- Holds a small robot out from a shelf, and leads its wires back.
- Datum: the robot's vertical centre line, with x toward the shelf.
- Robot end: sits on a saddle 21 mm long, between lugs 10.1 mm apart. One M3 cross screw at x 0, 5 mm above the saddle, through a spacer 6 mm across and 7 mm long that carries its pull from wall to wall inside the rail; two upright M3 screws at x -7 and +7.
- Shelf end: lies on a steel shelf 25 mm wide that starts at x 80, with M3 threaded holes at x 90 and 140.
- Wires: 15 of 1.2 mm and six of 1.3 mm, visible and easy to lay in.
- Load: 3 N hanging at x 0. The moving load adds up to 24 N mm of twist.
- The tool works 210 mm below and may shift 1 mm at most from that twist.
- Dry classroom; 20 needed yearly.

Twist decides this part, not strength. Stock 10 x 10 x 1.5 mm channel in 6063-T6 fits the lugs and needs only a saw and a drill. Placed open side up, it is also the wire tray, and its web screws can be reached from above.

An open section is soft in torsion: 27 mm of wall x 1.5³ / 3 = 30 mm⁴. Over the 83 mm between the nearest web screws, that gives 26,000 x 30 / 83 = 9,400 N mm/rad. The 24 N mm then moves the tool 24 / 9,400 x 210 = 0.5 mm, half of what is allowed.

Bending is minor: 3 N x 90 mm on about 59 mm³ at the drilled section is under 5 MPa.

It is 200 mm long, from x -46 to 154. All holes are 3.4 mm: one through both walls and four through the web. The rims are deburred for the wires.

CAD program (CadQuery, mm):

```python
"""Rail."""

import cadquery as cq

M3_CLEAR = 3.4
RAIL_W = 10
RAIL_WALL = 1.5
RAIL_NOSE = 46
RAIL_L = 200
MOUNT_X = (90, 140)  # two M3 screws hold the rail on a shelf; its twist then moves the loaded platform 0.5 mm at most
SADDLE_PITCH = 14
WEB_HOLES = (-SADDLE_PITCH / 2, SADDLE_PITCH / 2, *MOUNT_X)

rail = cq.Workplane("YZ", origin=(-RAIL_NOSE, 0, 0)).rect(RAIL_W, RAIL_W).extrude(RAIL_L)
channel = (
    cq.Workplane("YZ", origin=(-RAIL_NOSE, 0, 0))
    .center(0, RAIL_WALL)
    .rect(RAIL_W - 2 * RAIL_WALL, RAIL_W)
    .extrude(RAIL_L)
)
web_holes = (
    cq.Workplane("XY")
    .pushPoints([(x, 0) for x in WEB_HOLES])
    .circle(M3_CLEAR / 2)
    .extrude(RAIL_W, both=True)
)
cross_hole = cq.Workplane("XZ").circle(M3_CLEAR / 2).extrude(RAIL_W, both=True)

result = rail.cut(channel).cut(web_holes).cut(cross_hole)
```
